Each joint of a robot arm shows a round band between two domes. We need the cover that forms this band; it turns with the metal housing inside it.

Take the joint's axis and middle plane as datum. The housing is 32.5 mm in radius up to z = +9. There it steps in to 27.5, leaving a ledge with two M2 threads at x = -6, y = ±29.4. Its neck, 26 wide, leaves toward +x and reaches ±13.5 in height; up to z = +9 it meets the 32.5 round in inside corners of 3.2 mm radius. Behind x = -18 the housing is cut off, and its motor, 28 wide with 4 mm corners, reaches back to x = -31. The domes end at z = ±14.4 with a radius of 36 and turn against this cover. On the other link's side their skirt begins at radius 36.6.

It carries no load beyond a knock or a wet cloth. Fitting is from above, with the housing already on its link. Three joints a robot make 1,200 a year.

This is a thin ring that must drop over a finished joint, so I leave it open at the neck: a C with a gap of 26.6 mm, 0.3 clear on each side. PC-ABS V0 is moulded to this shape with no work afterwards.

The outside is 36 mm in radius and 28 high, which leaves 0.4 mm to each dome and 0.6 to the skirt. The wall is 2 mm, thinning to 1.5 at the upper rim, and clears the housing's round by at least 1.2. Its two ends come closer: just below the ledge they pass the neck's inside corners with only 0.18 mm. A touch there does no harm, as cover and housing turn together.

Inside, a 2 mm ledge rests on the housing's step and takes the two M2 screws. I keep it only between x = -18 and +18, where there is metal below. Elsewhere it is cut back to clear motor and neck. The outside and the wall below the ledge both lean inward by 0.3 mm toward the top, and the wall above the ledge leans outward, so cavity and core part at the lower rim without slides.

CAD program (FreeCAD, mm):

```python
"""Barrel."""

import math
import FreeCAD as App
import Part
from FreeCAD import Vector

CLEAR = {2: 2.4, 2.5: 2.9, 3: 3.4, 4: 4.5, 5: 5.5, 6: 6.6}
THIN_WALL = 2
POD_R = 36
BARREL_H = 14
HOUSING_BACK = -18
WELL_X = 22
NECK_W = 26
LEDGE_Z, LEDGE_R, BARREL_SCREWS = 9, 27.5, [(-6, -29.4), (-6, 29.4)]
Z = Vector(0, 0, 1)


def slab(x0, x1, y0, y1, z0, z1):
    return Part.makeBox(x1 - x0, y1 - y0, z1 - z0, Vector(x0, y0, z0))


def turned(profile):
    """A solid of revolution about z through (radius, z)."""
    points = [Vector(r, 0, z) for r, z in profile]
    return Part.Face(Part.makePolygon(points + points[:1])).revolve(Vector(0, 0, 0), Z, 360)


def oblong(x0, x1, y0, y1, z):
    return Part.makePolygon([Vector(x0, y0, z), Vector(x1, y0, z), Vector(x1, y1, z), Vector(x0, y1, z), Vector(x0, y0, z)])


def barrel_gap():
    half, low, high = NECK_W / 2 + 0.3, LEDGE_Z, -BARREL_H - 1
    flare = (low - high) * math.tan(math.radians(0.6))
    lower = Part.makeLoft([oblong(20 - flare, 50 + flare, -half - flare, half + flare, high),
                           oblong(20, 50, -half, half, low)], True, True)
    return lower.fuse(slab(20, 50, -half, half, LEDGE_Z, BARREL_H + 1))


def make_barrel():
    inner, lean = POD_R - THIN_WALL, 0.3
    barrel = turned([(POD_R, -BARREL_H), (POD_R - lean, BARREL_H), (inner + 0.2, BARREL_H), (inner, LEDGE_Z + THIN_WALL), (LEDGE_R + 0.3, LEDGE_Z + THIN_WALL),
                     (LEDGE_R + 0.3, LEDGE_Z), (inner - lean, LEDGE_Z), (inner, -BARREL_H)])
    barrel = barrel.cut(barrel_gap())
    room = Part.makeCylinder(inner - 0.6, 4, Vector(0, 0, LEDGE_Z - 1))
    barrel = barrel.cut(room.cut(slab(HOUSING_BACK, WELL_X - 4, -40, 40, 0, 20)))  # room for the servo and the neck
    for x, y in BARREL_SCREWS:
        barrel = barrel.cut(Part.makeCylinder(CLEAR[2] / 2, THIN_WALL + 2, Vector(x, y, LEDGE_Z - 1)))
    return barrel.removeSplitter()


result = make_barrel()
Part.show(result)
```
